One screw holds each propeller on a drone, and the owner must be able to change it with a common cross-head screwdriver. Heights are in mm from the seat for the screw's head.

- Hub, in glass-filled nylon: head recess Ø6.9 and 1.4 deep, clearance hole Ø3.3 below it.
- Motor stud, in aluminium: M3 × 0.5 thread that starts 2.0 below the seat and ends at 6.4.
- The head must not stand out of the recess.
- Load: 3 N of thrust lifts the hub against the head. Flats carry the motor's torque, but vibration is constant.
- The nylon under the head must not creep away.
- Rain and dew; 240,000 a year.

A standard M3 head would press on a narrow ring of nylon. So I make the head 6.6 mm wide and flat. Over the 3.3 mm hole it bears on 26 mm², and a clamping force of 250 N gives only 10 MPa. At 1.4 mm high it ends level with the hub.

The shank is 5.5 mm long. It enters the stud by 3.5 mm, seven threads, and stops 0.9 mm short of the thread's end, so it always clamps before it bottoms.

The cross recess is a tapered PH1. A cross with straight walls, 3.2 mm across and 1 mm deep, would leave 0.4 mm of head under it, but no common screwdriver fits one. The PH1's wings go 1.4 mm deep, level with the seat, and its tip 1.75 mm, just into the shank. It is 2.7 mm across at the top, so it stays within the 3 mm of the shank and leaves the head's ring whole. The steel is thinnest between the wings and the corner under the head, at 0.77 mm. That makes a ring of 5.6 mm², on which the 250 N puts 45 MPa.

Thrust is small, so plain C10C is strong enough. At 240,000 a year it is cold headed in two blows with its recess, thread rolled, zinc plated 5 µm thick and passivated black; with blackening alone it would rust in rain and dew. Removable threadlocker deals with the vibration, but only until the screw is first undone. So each spare propeller must come with a new screw that has the threadlocker dried on its thread.

The model, in FreeCAD:

```python
"""Propeller screw. M3, with a wide flat head and a PH1 recess."""

import FreeCAD as App
import Part
from FreeCAD import Vector

PROP_HEAD_D, PROP_HEAD_H, PROP_SCREW_L = 6.6, 1.4, 5.5
# PH1 recess, from the head's top: half width of its wings, and the half sections (r, z) of the cone round them and the core between them
PROP_WING = 0.27
PROP_RECESS = [(0, -1.75), (0.1, -1.75), (0.635, -1.4), (1.335, 0), (0, 0)]
PROP_CORE = [(0, -2), (0.41, -2), (0.66, 0), (0, 0)]


def turned(profile):
    """A round piece from its half section of points (r, z)."""
    points = [Vector(r, 0, z) for r, z in profile]
    face = Part.Face(Part.makePolygon(points + points[:1]))
    return face.revolve(Vector(0, 0, 0), Vector(0, 0, 1), 360)


def cross(arm, w):
    """The outline of a cross recess."""
    half = [(arm, -w), (arm, w), (w, w), (w, arm), (-w, arm), (-w, w)]
    return half + [(-x, -y) for x, y in half]


def prop_screw_profile(thread):
    r = PROP_HEAD_D / 2
    return [(0, -PROP_SCREW_L), (thread / 2 - 0.3, -PROP_SCREW_L), (thread / 2, 0.3 - PROP_SCREW_L), (thread / 2, 0), (r, 0),
            (r, PROP_HEAD_H - 0.2), (r - 0.2, PROP_HEAD_H), (0, PROP_HEAD_H)]


def prop_recess():
    """What the PH1 recess takes out below z = 0: four wings round a core, within a cone."""
    points = [Vector(x, y, -2) for x, y in cross(2, PROP_WING)]
    wings = Part.Face(Part.makePolygon(points + points[:1])).extrude(Vector(0, 0, 2))
    recess = wings.fuse(turned(PROP_CORE)).removeSplitter()
    # the cone's seam lies between two wings, so that it splits none of them
    cone = turned(PROP_RECESS).rotated(Vector(0, 0, 0), Vector(0, 0, 1), 45)
    return recess.common(cone)


screw = turned(prop_screw_profile(3))
screw = screw.cut(prop_recess().translated(Vector(0, 0, PROP_HEAD_H)))

result = screw.removeSplitter()
Part.show(result)
```
